Our dividing head counts its crank turns by a spring-loaded pin that drops into a drilled plate. Design that pin. 400 a year.

All heights are from the plate's face. The plate's holes are 3 mm in diameter and 4.5 mm deep. The pin slides in a barrel with a 12 mm bore from 13 to 87 mm; from there an 8.1 mm hole runs on to 117 mm. The spring is 11.6 mm outside and 9.4 mm inside, presses against the step at 87 mm, and needs 43 mm of length when the pin is home. A pull knob, with an 8 mm bore up to 137 mm, is held by a 3 mm cross pin at 105 mm. The cross pin runs in a slot across the barrel, 3.2 mm wide, from 103 mm to the barrel's open end at 117 mm.

Lifted, the pin must clear sector arms 8 mm thick, and it must stop before the spring is crushed. In helical milling it drives the crank with 5.2 Nm, at 47 mm radius or more.

The tip settles the material. It carries 5.2 / 0.047 = 110 N, and its thin part runs 6 mm out of the plate: 110 x 6 = 660 Nmm on a 2.96 mm section, about 260 MPa. Mild steel would bend, so the pin is 42CrMo4, turned in one piece.

The tip enters 4 mm, with a short cone to find the hole and 0.04 mm of play. Above it the pin widens over 7 mm to the 11.96 mm body, so the thin length is no longer than it must be. The body has 31 mm of guidance in the barrel when home.

The spring sits on the body's end, 44 mm up, around a 9 mm stem. That stem ends at 73 mm, and its step meets the barrel's inner end after 14 mm of lift. The tip then stands 10 mm off the plate, 2 mm clear of the arms. A 7.98 mm tail takes the knob and its cross pin.

The part in build123d (millimetres):

```python
"""Index pin, tip down; the plate's face is at z = 228."""

from math import radians, tan
from typing import NamedTuple
from build123d import *

CUT = Mode.SUBTRACT
PITCH = {3: 0.5, 4: 0.7, 5: 0.8, 6: 1, 8: 1.25, 10: 1.5, 12: 1.75, 16: 2}  # ISO metric coarse
DRILL_POINT = 140
RUN = 0.04  # running play, taken off the shaft
SLIP = 0.02  # play of a located fit


class Holes(NamedTuple):
    """Like holes: each place lies on the face, its z pointing out."""
    places: list
    d: float
    depth: float
    kind: str = "drill"  # or ream, tap, flat
    counterbore: tuple = ()
    countersink: float = 0
    fine: float = 0  # pitch, if not coarse

    @property
    def pilot(self):
        """Diameter and depth of the drilled hole."""
        if self.kind == "tap":
            pitch = self.fine or PITCH[self.d]
            return round(self.d - pitch, 1), self.depth + 3 * pitch
        return (self.d - 0.2, self.depth + 1) if self.kind == "ream" else (self.d, self.depth)


def radial(r, angle, z):
    """A place on a round face: its z points out, its x along the axis."""
    return Rot(0, 0, angle) * Plane((r, 0, z), (0, 0, 1), (1, 0, 0)).location


def steps(z, *lengths, edge=0.5, bore=False):
    """A turned outline (diameter, z) from lengths (diameter, up to z, [chamfer]); free corners are chamfered."""
    way, points = -1 if bore else 1, []
    sizes = [None, *(length[0] for length in lengths), None]
    for before, (d, end, *own), after in zip(sizes, lengths, sizes[2:]):
        most = own[0] if own else edge
        a, b = (most if other is None else max(min(most, way * (d - other) / 2), 0) for other in (before, after))
        points += [(d - 2 * way * a, z), (d, z + a), (d, end - b), (d - 2 * way * b, end)]
        z = end
    return list(dict.fromkeys((round(d, 4), round(z, 4)) for d, z in points))


PLATE_FACE = 228
INDEX_HOLE = 3
STROKE = 14
SPRING_Z = 272
SPRING_L = 43
CROSS_PIN_Z = 333
KNOB_END = 365
INDEX_PIN = [(INDEX_HOLE - 0.8, PLATE_FACE - 4), (INDEX_HOLE - RUN, PLATE_FACE - 3.2), (INDEX_HOLE - RUN, PLATE_FACE + 6), (12 - RUN, 241), (12 - RUN, SPRING_Z),
             *steps(SPRING_Z, (9, SPRING_Z + SPRING_L - STROKE), (8 - SLIP, KNOB_END - 0.5), edge=0)]
CROSS_HOLE = Holes([radial(16, -90, CROSS_PIN_Z)], 3, 33)  # its pin also parks the plunger on the barrel's end


def turned(outside, inside=None, mode=Mode.ADD):
    """Revolves outlines (diameter, z, [radius of the arc that leads there]) about z."""
    inside = inside or [(0, outside[0][1]), (0, outside[-1][1])]
    points = [*outside, *inside[::-1], outside[0]]
    with BuildSketch(Plane.XZ, mode=Mode.PRIVATE) as section:
        with BuildLine():
            for (d0, z0, *_), (d1, z1, *arc) in zip(points, points[1:]):
                if (d0, z0) != (d1, z1):
                    (RadiusArc if arc else Line)((d0 / 2, z0), (d1 / 2, z1), *arc)
        make_face()
    revolve(section.sketch.faces(), Axis.Z, mode=mode)


def round_piece(outside, inside=None):
    with BuildPart() as piece:
        turned(outside, inside)
    return piece.part


def drill(*groups, angle=DRILL_POINT):
    tools = []
    for holes in groups:
        d, depth = holes.pilot
        point = 0 if holes.kind == "flat" else d / 2 / tan(radians(angle / 2))
        outline = [(0, -depth - point), (d, -depth), (d, -holes.depth), (holes.d, -holes.depth)]
        if holes.counterbore:
            outline += [(holes.d, -holes.counterbore[1]), (holes.counterbore[0], -holes.counterbore[1])]
        if holes.countersink:
            outline += [(holes.d, (holes.d - holes.countersink) / 2), (holes.countersink, 0)]
        tool = round_piece([*outline, (outline[-1][0], 0.1)])
        tools += [place * tool for place in holes.places]
    add(tools, mode=CUT, clean=False)


with BuildPart() as pin:
    turned(INDEX_PIN)
    drill(CROSS_HOLE)

result = pin.part
```
